Take the shaft of a robot arm's roll servo, midway between the servo's left and right faces, as datum: this part rides on that servo, covers it and carries the next joint's horn. The servo is 32 mm left to right and 24.7 mm high, reaches 10.1 mm forward and 35.1 mm back, drives to the right, and has M2 holes in its left face 29 mm back at 10 mm up and down and 8.3 mm back at 10 mm up; a 2 mm plate covers its front, held by two pan-head screws 6.5 mm right. The next horn faces backward, 28.7 mm left, 13.5 mm down and 19.9 mm back, with a 5.9 mm pilot and four M2.5 threads on a 14 mm circle, and the nose of its servo sweeps a radius of 11.7 mm in front of it; that joint stalls at 1.77 N m and the roll at 2.94 N m, three flat leads 1.6 mm thick need holding at the back, and 200 are made a year.

Cover, servo seat and lug sit in three different planes, so I print them as one piece in PETG with 40% infill, roof down and lug up.

A 2 mm wall lies on the servo's left face and takes three countersunk M2 screws. In front it starts 4 mm above the datum, which is 17.5 mm above the hinge, so the swinging nose passes under it.

The lug behind is 4 mm thick with a 1 mm raised seat for the horn. Its 6.1 mm bore centres on the pilot, and four countersunk screws set the angle without play, each with 1.77 / (4 x 0.007) = 63 N at stall.

The quarter-round front wall hides much of the plate, with 0.2 mm between them. It ends 4.3 mm right of the datum, so the plate's screws stay open to a driver. At the back, a comb with 1.4 mm slits grips the three leads.

The part in CadQuery (millimetres):

```python
"""Roll housing. Origin on the roll servo's shaft, midway between its left and right faces. The lug behind takes the horn of the hinge servo."""

import math
import cadquery as cq

GAP = 0.2                       # a side, round a servo or tube in a printed pocket
EDGE = 0.3                      # lead-in of the bore for the horn's pilot
CLEAR = {2: 2.4, 2.2: 2.6, 2.5: 2.9, 3: 3.4, 4: 4.5}
SUNK_HEAD = 2.24                # ISO 10642 head, in diameters
SHEET = 2
BIG_HEAD, BIG_TAIL, BIG_W, BIG_H = 10.1, 35.1, 24.7, 32
BIG_HORN_D, BIG_FACE, BIG_PCD = 20, 18.5, 14
BIG_NEAR, BIG_FAR, BIG_ROW = 8.3, 29, 10        # M2 holes in both faces
SLIM_H = 23
SLIM_FACE = 13
LOW_H = 26
LOW_FACE = LOW_H / 2 + BIG_FACE - BIG_H / 2     # the hinge servo takes the same horn as the roll servo
LOW_BACK = LOW_H / 2 + SLIM_FACE - SLIM_H / 2
SPLINE_D = 5.9
SLIT, SLIT_DEPTH, SLIT_PITCH = 1.4, 5, 3.3      # strain relief: a flat lead 1.6 thick is pressed in edgewise
BEAM_Z = 211
J1_FACE = -13                                   # from here to J3_X: places along the whole arm, of which only J4_X - J3_X shapes this part
TAIL_GAP = 4
J2_X = J1_FACE - SHEET - TAIL_GAP - BIG_TAIL
U_REACH = 24
J3_X = J2_X - U_REACH - BIG_FACE
HOUSING_RIGHT, HOUSING_TOP, HOUSING_ARC, HOUSING_R, HOUSING_WALL = 4.3, 15, (-5, 13.4), 28, 2
HOUSING_BAR = (9.6, 13.6)
LUG_X, LUG_Z, LUG_T = (-15, 16), (-22, 14), 4
LUG_SEAT = 5                                    # under the heads of the hinge screws
COMB_T, COMB_X = 3, (1, -5, -5 - SLIT_PITCH)    # grips the roll, hinge and forearm leads
J4_X, J4_Z = -125.3, 197.5
J4_Y = -BIG_HEAD + LOW_BACK
LUG_Y = (J4_Y + LOW_FACE + LUG_SEAT - LUG_T, J4_Y + LOW_FACE + LUG_SEAT)


def block(xs, ys, zs):
    """A block between three pairs of faces."""
    lows, highs = zip(*(sorted(pair) for pair in (xs, ys, zs)))
    return cq.Workplane("XY", origin=lows).box(*(b - a for a, b in zip(lows, highs)), centered=False)


def both(size):
    return -size, size


def about(middle, width):
    return middle - width / 2, middle + width / 2


HOUSING_SCREWS = [(BIG_FAR, BIG_ROW), (BIG_FAR, -BIG_ROW), (BIG_NEAR, BIG_ROW)]
HINGE = (J4_X - J3_X, J4_Z - BEAM_Z)
COMB_Y = BIG_TAIL + GAP + HOUSING_WALL + 1.5

front, back = -BIG_HEAD - SHEET - GAP, BIG_TAIL + GAP
left, bottom = HOUSING_ARC[0] - HOUSING_R, HOUSING_ARC[1] - HOUSING_R
roof, rear = BIG_W / 2 + GAP, -BIG_H / 2
diagonal = HOUSING_R * math.sqrt(0.5)

part = (
    cq.Workplane("XZ", origin=(0, front - HOUSING_WALL, 0))
    .moveTo(HOUSING_ARC[0], bottom)
    .lineTo(HOUSING_RIGHT, bottom)
    .lineTo(HOUSING_RIGHT, HOUSING_TOP)
    .lineTo(left, HOUSING_TOP)
    .lineTo(left, HOUSING_ARC[1])
    .threePointArc((HOUSING_ARC[0] - diagonal, HOUSING_ARC[1] - diagonal), (HOUSING_ARC[0], bottom))
    .close()
    .extrude(front - back - 2 * HOUSING_WALL)
    .faces(">Z").edges().fillet(1)
    .cut(block((left, HOUSING_RIGHT), (front, back), (bottom, roof)))
)

# the servo's seat, and the lug
part = part.union(block((rear - HOUSING_WALL, HOUSING_RIGHT), (LUG_Y[0], back + HOUSING_WALL), (bottom, roof)))
part = part.union(block((rear - HOUSING_WALL, rear), (-BIG_HEAD + GAP, LUG_Y[0]), (4, roof)))
x0, x1 = (HINGE[0] + x for x in LUG_X)
z0, z1 = (HINGE[1] + z for z in LUG_Z)
lug = (
    cq.Workplane("XZ", origin=(0, LUG_Y[1], 0))
    .polyline([(x0, z0), (x1, z0), (x1, roof), (left + 2, roof), (x0, z1)])
    .close()
    .extrude(LUG_Y[1] - LUG_Y[0])
    .edges("|Y and (not >Z)").fillet(7)
)
boss = (
    cq.Workplane("XZ", origin=(0, LUG_Y[0], 0))
    .pushPoints([HINGE])
    .circle((BIG_HORN_D + 1) / 2)
    .extrude(LUG_SEAT - LUG_T)
)
part = part.union(lug).union(boss)
part = part.cut(block((rear, HOUSING_RIGHT), (0, back), both(roof)))

# strain relief: each lead is pressed into a slit
part = part.union(block((rear, HOUSING_RIGHT), (back, COMB_Y + SLIT_DEPTH), (bottom, bottom + COMB_T)))
for x in COMB_X:
    part = part.cut(block(about(x, SLIT), (COMB_Y, COMB_Y + SLIT_DEPTH), (bottom, bottom + COMB_T)))

# rib over the servo's horn end
part = part.union(block((HOUSING_RIGHT, HOUSING_BAR[0]), (-3, back), (roof, HOUSING_TOP - 1.2)))
part = part.union(block(HOUSING_BAR, (-BIG_HEAD, back + HOUSING_WALL), (roof, HOUSING_TOP)))

# for countersunk screws, whose cones leave the piece no play on them
part = (
    part.copyWorkplane(cq.Workplane("ZY", origin=(rear - HOUSING_WALL, 0, 0)))
    .pushPoints([(z, y) for y, z in HOUSING_SCREWS])
    .cskHole(CLEAR[2], SUNK_HEAD * 2, 90, depth=HOUSING_WALL)
)

# the horn's pilot centres the lug, and four cones clock it
part = (
    part.copyWorkplane(cq.Workplane("XZ", origin=(0, LUG_Y[1] - LUG_SEAT, 0)))
    .pushPoints([HINGE])
    .cskHole(SPLINE_D + GAP, SPLINE_D + GAP + 2 * EDGE, 90, depth=LUG_SEAT)
)
part = (
    part.copyWorkplane(cq.Workplane("ZX", origin=(HINGE[0], LUG_Y[1], HINGE[1])))
    .polarArray(BIG_PCD / 2, 0, 360, 4)
    .cskHole(CLEAR[2.5], SUNK_HEAD * 2.5, 90, depth=LUG_SEAT)
)

result = part
```
